Four control syringes lie side by side in a rack on the base of a hand-worked hydraulic arm. Their finger flanges are held at the rear. This part steadies the barrels 22.5 mm further forward, so that a thumb that pushes off-line (up to 50 N, mostly along the barrel) doesn't wag them.

From the middle of the rack, the barrels lie at 15.5 and 46.5 mm to each side, with their axes 11 mm above the board. They are 14 mm across. The lid is 22 mm above the board, and both are 128 mm wide. Three upright plates, 2.5 mm thick, cross the part's place at the middle and at 60 mm to each side. Each has a slot there, from its top edge down to half height.

The syringes are put into this part first, and all go into the rack together from above.

Since everything comes in from above, this is a flat wall that drops over the three uprights. Its own slots run up from the bottom edge to half height, 11 mm, and are 2.75 mm wide for 2.5 mm plates. Their mouths flare by 0.4 mm a side, because three slots have to find their plates at once.

The wall is 128 x 22 mm and so fills the space between board and lid, which keep it from lifting out. Four holes of 14.3 mm leave the barrels 0.15 mm all round: free to slide in by hand, but steady. Above and below each hole 3.85 mm of wood remains.

It is cut by laser from 2.5 mm plywood. Holes and slots come out in one pass, and the slots can follow the thickness of the batch.

The model, in build123d:

```python
"""Rack wall, drawn lying flat: x runs across the rack from its middle, y upward from the barrels' axes, 11 mm above the board."""

from build123d import *

PLY = 2.5  # laser-grade basswood plywood; it varies by 0.2, and the slots are cut to each batch as measured
FIT = 0.25  # play of a crossing plate in its slot
SLOT = PLY + FIT
LEAD_IN = 0.4  # flare of the slots' mouths, a side
BOARD_W = 128
RACK_H = 22
RACK_PITCH, RACK_RIB_PITCH = 31, 60
RACK_HOLE = 14.3
CONTROL_YS = [(k - 1.5) * RACK_PITCH for k in range(4)]  # swing, shoulder, elbow, claw
END_YS = [-RACK_RIB_PITCH, RACK_RIB_PITCH]


def halving(depth, width=SLOT):
    """A slot for a crossing plate, from an edge at the origin along +x, with a flared mouth."""
    half = [(-LEAD_IN, width / 2 + LEAD_IN), (0, width / 2 + LEAD_IN), (LEAD_IN, width / 2), (depth, width / 2)]
    with BuildSketch(mode=Mode.PRIVATE) as slot:
        Polygon(*[(x, -y) for x, y in half], *half[::-1], align=None)
    return slot.sketch


with BuildPart() as wall:
    with BuildSketch():
        Rectangle(BOARD_W, RACK_H)
        with Locations([(y, 0) for y in CONTROL_YS]):
            Circle(RACK_HOLE / 2, mode=Mode.SUBTRACT)
        with Locations([(y, -RACK_H / 2) for y in (0, *END_YS)]):
            add(halving(RACK_H / 2), rotation=90, mode=Mode.SUBTRACT)
    extrude(amount=PLY)

result = wall.part
```
